In an overhead fibre raceway, this open trough leads 5 mm cables, bent no tighter than ten diameters, from a run into a 90 degree branch, and carries 100 N indoors at up to 50 °C, to UL 94 V-0. Measured from the run's middle, couplers stop its walls and floor at 184 mm each way and 270 mm along the branch; they grip the last 40 mm of 3.2 mm walls, 95 mm deep and leaning out 4 degrees, 342 and 167 mm wide outside at 9.5 mm under the rim, with 12.7 mm foot rounds, and leave 10 mm under the floor. Cover hooks, 12.5 mm wide and 4 mm over the barb, catch outside the walls 21 to 23 mm under the rim, three along the back at 123.5 mm pitch and three round each corner at 35 degrees; we need 10,000 a year, from straight-opening tools.

Ten diameters of a 5 mm cable is 50 mm, so both corner walls have 50.8 mm on the cable side at the rim, and more below. At 10,000 a year, one injection moulding in ABS V-0 can include the hook catches and floor ribs with nothing to assemble.

The floor stays at 3.2 mm, like the walls, and gets its stiffness from a grid of ribs 9 mm high, inside the 10 mm allowed. Their roots are 1.9 mm, against sink marks. No rib runs crosswise within 45 mm of an end, so the couplers slide on.

The end faces need draft, which sets the foot of each wall back 4.5 mm. Tongues carry the floor out to the couplers' stop plane.

Nine outside loops catch the hooks. They are open above and below, so steel from both mould halves meets in them without slides. A relief, 1 mm deep at the rim, lets the upper steel past the leaning wall. A ledge of 8.5 x 2 mm stiffens the long back wall.

CAD program (FreeCAD, mm):

```python
"""Tee body."""

import FreeCAD as App
import Part
from FreeCAD import Vector
from math import cos, radians, tan

length = 368.3  # over the tongues and the wall ends' tops
height = 107.2
depth = 95  # floor to rim
run_width = 342  # outside, at the pockets' tops
branch_width = 167
branch_reach = 270  # from the run's centre line to the branch tongue's edge
wall = 3.2
lean = 4  # degrees, walls outward
bend_radius = 50.8  # cable side of the curved walls at the rim; larger further down
foot_radius = 9.5  # inside, floor to wall
band_height = 9.5  # upright strip under the rim, for the cover's skirt
band_draft = 0.5  # degrees: band and reliefs
end_draft = 3  # degrees: wall ends and tongues
coupler_grip = 45  # of each end, free of ledge and cross ribs
overrun = 30  # of the trough's outline, past the ends
run_tongue_width = 286
branch_tongue_width = 111
tongue_radius = 0.75  # on the edge that the fibres cross
pocket_width = 18  # across the bar
pocket_reach = 6.8
pocket_height = 11.5  # at the bar's outer face
pocket_slope = 35  # degrees: the underside falls toward the wall
pocket_splay = 14  # degrees, each side
pocket_draft = 2
pocket_radius = 1
pocket_sink = 2.5  # of its block into the wall
slot_width, slot_reach = 15, 5.1  # at the rim's level; the slot narrows downward
relief_depth = 1  # at the rim, where it leaves 1.5 of wall
curve_pocket_pitch = 35  # degrees
back_pocket_pitch = 123.5  # a loop under each notch of the back rim
ledge_width, ledge_thickness = 8.5, 2  # stiffens the back wall, and runs on unbroken outside its pockets
rib_root = 1.9  # 0.6 of the wall, against sink marks
rib_fillet = 0.75
rib_draft = 1
rib_ramp = 45
rib_pair_gap = 22
rib_inset = 2  # outer rib from the tongue's side
run_bays = 5  # between the run's two pairs
cross_bays = 2  # from the branch's pairs toward each end of the run
gate_post_d = 5  # at the floor

up = Vector(0, 0, 1)


def rise(run, angle):
    return run * tan(radians(angle))


floor_z = height - depth
rib_height = floor_z - wall
parting_z = height - band_height
tongue_length = rise(parting_z - floor_z, end_draft)
rim_inset = wall - rise(band_height, lean)
flat_inset = rise(parting_z - rib_height, lean) + foot_radius + wall  # the underside is flat inside this
curve_radius = bend_radius - rim_inset  # outside, at the pockets' tops
curve_x, curve_y = branch_width / 2 + curve_radius, -run_width / 2 - curve_radius
run_rib, branch_rib = run_tongue_width / 2 - rib_inset, branch_tongue_width / 2 - rib_inset
run_pitch = 2 * (run_rib - rib_pair_gap) / run_bays
cross_pitch = (length / 2 - coupler_grip - rib_root - branch_rib) / cross_bays
gate_places = [(0, side * 1.5 * run_pitch) for side in (-1, 1)]  # on the second rib each side of the middle
pocket_places = [
    App.Placement(Vector(k * back_pocket_pitch, run_width / 2, parting_z), App.Rotation()) for k in (-1, 0, 1)
] + [
    App.Placement(Vector(side * curve_x, curve_y, parting_z), App.Rotation(up, side * (45 + k * curve_pocket_pitch)))
    * App.Placement(Vector(0, curve_radius, 0), App.Rotation(up, 180))
    for side in (-1, 1) for k in (-1, 0, 1)]


def placed(shape, place):
    """A copy of the shape at the given placement."""
    shape = shape.copy()
    shape.Placement = place
    return shape


def drafted(section, start, end, draft, inset=0):
    """A solid from height start to height end, narrowing by the draft; section(z, inset) gives its wires."""
    end_inset = inset + rise(abs(end - start), draft)
    return Part.makeLoft([section(start, inset), section(end, end_inset)], True, True)


def rectangle(width, y_min, y_max, z, inset=0):
    """A rectangle at height z, centred on x."""
    x, y_min, y_max = width / 2 - inset, y_min + inset, y_max - inset
    return Part.makePolygon([
        Vector(-x, y_min, z), Vector(x, y_min, z), Vector(x, y_max, z), Vector(-x, y_max, z), Vector(-x, y_min, z)])


def outline(z, inset=0):
    """The T at height z, inset from the outer face at the pockets' tops, running on past the three ends."""
    x, y = length / 2 + overrun - inset, run_width / 2 - inset
    branch_x, branch_y = branch_width / 2 - inset, -branch_reach - overrun + inset
    left_bend = Part.makeCircle(curve_radius + inset, Vector(-curve_x, curve_y, z), up, 0, 90)
    right_bend = Part.makeCircle(curve_radius + inset, Vector(curve_x, curve_y, z), up, 90, 180)
    run = Part.makePolygon([
        Vector(-curve_x, -y, z), Vector(-x, -y, z), Vector(-x, y, z),
        Vector(x, y, z), Vector(x, -y, z), Vector(curve_x, -y, z)])
    branch = Part.makePolygon([
        Vector(branch_x, curve_y, z), Vector(branch_x, branch_y, z),
        Vector(-branch_x, branch_y, z), Vector(-branch_x, curve_y, z)])
    return Part.Wire([left_bend] + run.Edges + [right_bend] + branch.Edges)


def trough(top, bottom, inset, radius):
    """A solid T with leaning sides and a rounded foot."""
    solid = drafted(outline, top, bottom, lean, inset)
    foot = [edge for edge in solid.Edges if edge.BoundBox.ZMax < bottom + 0.1]
    return solid.makeFillet(radius, foot)


def cable_room():
    """The space for the cables, running on past the three ends."""
    return trough(height, floor_z, rim_inset, foot_radius)


def ends(z, inset=0):
    """The rectangle through the three ends, at height z."""
    return rectangle(length, -branch_reach, branch_reach, z, inset)


def tongues():
    """The middle of the floor, out to its three rounded edges."""
    run = drafted(
        lambda z, inset: rectangle(length, -run_tongue_width / 2, run_tongue_width / 2, z, inset),
        floor_z, rib_height, end_draft)
    branch = drafted(
        lambda z, inset: rectangle(branch_tongue_width, -branch_reach, 0, z, inset),
        floor_z, rib_height, end_draft)
    floor = run.fuse(branch).removeSplitter()
    middles = [Vector(-length / 2, 0, floor_z), Vector(length / 2, 0, floor_z), Vector(0, -branch_reach, floor_z)]
    edges = [
        edge for edge in floor.Edges
        if any((edge.CenterOfMass - middle).Length < 0.01 for middle in middles)]
    return floor.makeFillet(tongue_radius, edges)


def splayed(width, reach, sink, top=0):
    """A pocket's block, from top to its sloping underside: width across at reach from the wall, widening to sink inside it."""
    slant = cos(radians(pocket_splay))
    round_x = width / 2 + rise(pocket_radius, pocket_splay) - pocket_radius / slant
    round_y = reach - pocket_radius

    def plan(z, inset):
        root = width / 2 + rise(reach + sink - inset, pocket_splay) - inset / slant
        radius = pocket_radius - inset
        right = Part.makeCircle(radius, Vector(round_x, round_y, z), up, pocket_splay, 90)
        left = Part.makeCircle(radius, Vector(-round_x, round_y, z), up, 90, 180 - pocket_splay)
        front = Part.makeLine(right.Vertexes[1].Point, left.Vertexes[0].Point)
        back = Part.makePolygon([
            left.Vertexes[1].Point, Vector(-root, inset - sink, z),
            Vector(root, inset - sink, z), right.Vertexes[0].Point])
        return Part.Wire([right, front, left] + back.Edges)

    lowest = pocket_height + rise(pocket_reach + sink, pocket_slope)
    below = placed(
        Part.makeBox(
            2 * pocket_width, 2 * pocket_width, pocket_width, Vector(-pocket_width, -pocket_width, -pocket_width)),
        App.Placement(Vector(0, pocket_reach, -pocket_height), App.Rotation(Vector(1, 0, 0), pocket_slope)))
    return drafted(plan, top, -lowest, pocket_draft).cut(below)


def hook_ways():
    """The slots through the nine pockets, each with its relief up the wall and out through the rim."""
    slot = splayed(slot_width, slot_reach, wall, band_height)
    ways = Part.makeCompound([placed(slot, place) for place in pocket_places])
    core = drafted(outline, floor_z, height, band_draft, relief_depth - rise(depth, band_draft))
    return ways.cut(core)


def rib(span):
    """One rib along x, centred, with its root rounds."""
    tip = rib_root / 2 - rise(rib_height, rib_draft)
    section = Part.makePolygon([Vector(-span / 2, y, z) for y, z in [
        (-tip, 0), (tip, 0), (rib_root / 2, rib_height), (rib_root, rib_height),
        (rib_root, floor_z), (-rib_root, floor_z), (-rib_root, rib_height), (-rib_root / 2, rib_height),
        (-tip, 0),
    ]])
    bar = Part.Face(section).extrude(Vector(span, 0, 0))
    roots = [
        edge for edge in bar.Edges
        if abs(edge.CenterOfMass.z - rib_height) < 0.01 and abs(edge.CenterOfMass.y) < 0.6 * rib_root]
    return bar.makeFillet(rib_fillet, roots)


def ribs():
    """Ribs along the run from end to end, and ribs across it from wall to wall or on to the branch's end."""
    run_ys = [-run_rib, run_rib] + [(k - run_bays / 2) * run_pitch for k in range(run_bays + 1)]
    cross_xs = [branch_rib - rib_pair_gap] + [branch_rib + k * cross_pitch for k in range(cross_bays + 1)]
    along = rib(length)
    across = rib(2 * branch_reach).rotated(Vector(0, 0, 0), up, 90)
    bars = [along.translated(Vector(0, y, 0)) for y in run_ys]
    bars += [across.translated(Vector(side * x, 0, 0)) for side in (-1, 1) for x in cross_xs]
    grid = bars[0].multiFuse(bars[1:]).removeSplitter()
    for section, inset in ((ends, tongue_length), (outline, flat_inset)):
        grid = grid.common(drafted(section, rib_height, 0, rib_ramp, inset))
    return grid


ledge = drafted(
    lambda z, inset: rectangle(
        length - 2 * coupler_grip, run_width / 2 - wall / 2, run_width / 2 + ledge_width, z, inset),
    parting_z, parting_z - ledge_thickness, pocket_draft)
posts = [
    Part.makeCone(gate_post_d / 2 - rise(rib_height, rib_draft), gate_post_d / 2, rib_height, Vector(x, y, 0))
    for x, y in gate_places]

# Outer body with its rim band, cut off at the three ends
tee = trough(parting_z, rib_height, 0, foot_radius + wall)
tee = tee.common(drafted(ends, parting_z, 0, end_draft))
band = drafted(outline, parting_z, height, band_draft)
band = band.common(drafted(ends, parting_z, height, band_draft))
tee = tee.fuse(band)

# Ledge and pockets
tee = tee.fuse(ledge)
pocket = splayed(pocket_width, pocket_reach, pocket_sink)
for place in pocket_places:
    tee = tee.fuse(placed(pocket, place))
tee = tee.removeSplitter().cut(hook_ways())

# Cable space, tongues and underside
tee = tee.cut(cable_room()).fuse(tongues()).removeSplitter().fuse(ribs())
for post in posts:
    tee = tee.fuse(post)

result = tee.removeSplitter()
Part.show(result)
```
